- Holds a battery and its socket in the rear tub of a field robot, and keeps rain that falls through the lid's slot away from the electronics. One a year.
- Datum: tub floor under the slot's centre; x to the axle, y to the robot's right, z up.
- Lid: underside at z 68, top at z 70; slot 172 (y) × 30, half-round ends. Foam 3 mm thick seals against it, pressed to 2.
- Pack: 136 × 25 × 46 high, 390 g, on edge, lifted out by hand; two 5 mm straps hold it down.
- XT60 socket at the left end: body 16 × 8, reaching 10 below its collar and 8 above. The plug's grip starts 14 above the collar and must clear the lid.
- Motor driver, 44 × 72, holes 36 × 64, kept dry on the axle side.
- Room: bulkhead at x −19, motors from x 37.
- Leads, up to 5 mm thick, run under the well and out through 18 mm openings in the bulkhead, centred at z 15: the socket's at y −50, the driver's at y 50.
- The floor may be drilled.

Well, socket post and driver mount in one piece is an awkward shape, and only one is wanted, so I print it in PETG, standing on its feet.

The well has 2 mm walls round a cavity that matches the slot. Its rim, at z 66, is 3.8 mm wide for the foam and stops 0.2 mm short of the bulkhead. Two feet lift the well's floor 14 mm; each has a 6 mm drain through it and two screw holes from below.

The pack stands on two sills at z 21, above any water, with a tunnel under it for each strap. Ribs leave it 0.3 mm a side. Its top then ends at z 67, just under the lid.

The socket's collar sits at z 57, so the plug's grip starts 1 mm above the lid. The socket is glued in all round: only the glue holds it when the plug is pulled, and keeps water out of the shaft for its leads. Four bosses outside the wall carry the driver upright, 6 mm clear of the well.

CAD program (CadQuery, mm):

```python
"""Rear cradle. x runs from the axle and z from the ground: the brief's datum is at (-56, 0, 55)."""

import cadquery as cq

FLOOR_Z = 53
SHEET = 2
SLOT_X, SLOT_LENGTH, SLOT_WIDTH = -56, 172, 30
PILOT = {2.2: 1.7, 2.9: 2.3}
PACK_Y, PACK_L, PACK_T = -11, 136, 25
PACK_FOOT = 76
STRAP_Z = 74
PLUG_Y = 73
PLUG_W = 16
PLUG_T = 8
PLUG_SEAT = 112
SOCKET_BELOW = 10
WELL_Z = 69
WELL_TOP = 121
WELL_WALL = 2
WELL_RIM = 3.8
WELL_FEET_Y, WELL_RIBS_Y, WELL_DRAIN, CRADLE_SCREW_X = (-26, 26), (-42, 12), 6, 12
STRAPS_Y, STRAP_W = (-56, 50), 5
DRIVER_BOSS, DRIVER_Z = 6, 98  # upright on the dry side of a well
DRIVER_BACK = SLOT_X + SLOT_WIDTH / 2 + WELL_WALL + DRIVER_BOSS
DRIVER_HOLES = [(x, y) for x in (-18, 18) for y in (-32, 32)]
UP = (True, True, False)


def level(z):
    """A horizontal workplane at height z."""
    return cq.Workplane("XY", origin=(0, 0, z))


def slot(z, grow=0.0):
    """The battery slot at height z, grown all round."""
    return level(z).center(SLOT_X, 0).slot2D(SLOT_LENGTH + 2 * grow, SLOT_WIDTH + 2 * grow, 90)


CRADLE_SCREWS = [(SLOT_X + x, y) for y in WELL_FEET_Y for x in (-CRADLE_SCREW_X, CRADLE_SCREW_X)]
DRIVER_FACE = cq.Plane(origin=(DRIVER_BACK, 0, DRIVER_Z), xDir=(0, 0, 1), normal=(1, 0, 0))
hand = -1

floor, inside, pack_end = FLOOR_Z + SHEET, WELL_Z + WELL_WALL, PACK_Y + PACK_L / 2 + 0.5
feet = [(SLOT_X, y) for y in WELL_FEET_Y]
straps = [(SLOT_X, hand * y) for y in STRAPS_Y]

well = (
    slot(WELL_TOP - 2 * WELL_WALL, WELL_RIM)
    .extrude(2 * WELL_WALL)
    .faces("<Z")
    .edges()
    .chamfer(WELL_RIM - WELL_WALL - 0.1)
)
well = well.union(slot(WELL_Z, WELL_WALL).extrude(WELL_TOP - WELL_Z))
well = well.union(
    level(floor).pushPoints(feet).box(SLOT_WIDTH + 2 * WELL_WALL, 12, WELL_Z - floor, centered=UP)
)

# bosses for the driver
driver = cq.Workplane(DRIVER_FACE).pushPoints(DRIVER_HOLES)
well = well.union(driver.circle(3.2).extrude(-DRIVER_BOSS))
well = well.cut(
    cq.Workplane(DRIVER_FACE)
    .pushPoints(DRIVER_HOLES)
    .circle(PILOT[2.9] / 2)
    .extrude(-(DRIVER_BOSS - 0.5))
)
well = well.cut(slot(inside).extrude(WELL_TOP - inside))

# pillar for the socket
pillar = slot(inside, 1).extrude(PLUG_SEAT - inside).intersect(
    level(inside)
    .center(SLOT_X, hand * (pack_end + SLOT_WIDTH))
    .box(2 * SLOT_WIDTH, 2 * SLOT_WIDTH, PLUG_SEAT - inside, centered=UP)
)
well = well.union(pillar)

# way for its leads
well = well.cut(
    level(WELL_Z)
    .center(SLOT_X, hand * (PLUG_Y - 2))
    .box(PLUG_W + 4, PLUG_T + 10, PLUG_SEAT - SOCKET_BELOW - WELL_Z, centered=UP)
    .edges("|Z")
    .fillet(4)
)
well = well.cut(
    level(WELL_Z)
    .center(SLOT_X, hand * PLUG_Y)
    .box(PLUG_W + 0.3, PLUG_T + 0.3, PLUG_SEAT - WELL_Z, centered=UP)
    .edges("|Z")
    .fillet(1.2)
)

# sills, with a tunnel for each strap
well = well.union(
    level(inside).pushPoints(straps).box(PACK_T - 5, 12, PACK_FOOT - inside, centered=UP)
)
well = well.cut(
    level(inside).pushPoints(straps).box(PACK_T - 5, STRAP_W + 1, STRAP_Z - inside, centered=UP)
)

for y in WELL_RIBS_Y:  # ribs that keep the pack upright
    for s in (-1, 1):
        wall, crest = SLOT_X + s * SLOT_WIDTH / 2, SLOT_X + s * (PACK_T / 2 + 0.3)
        well = well.union(
            cq.Workplane("XZ", origin=(0, hand * y, 0))
            .polyline([(wall, inside), (crest, inside), (crest, PLUG_SEAT), (wall, WELL_TOP - 2)])
            .close()
            .extrude(2, both=True)
        )

well = well.cut(level(floor).pushPoints(feet).circle(WELL_DRAIN / 2).extrude(inside - floor))
well = well.cut(level(floor).pushPoints(CRADLE_SCREWS).circle(PILOT[2.9] / 2).extrude(10))

result = well
```
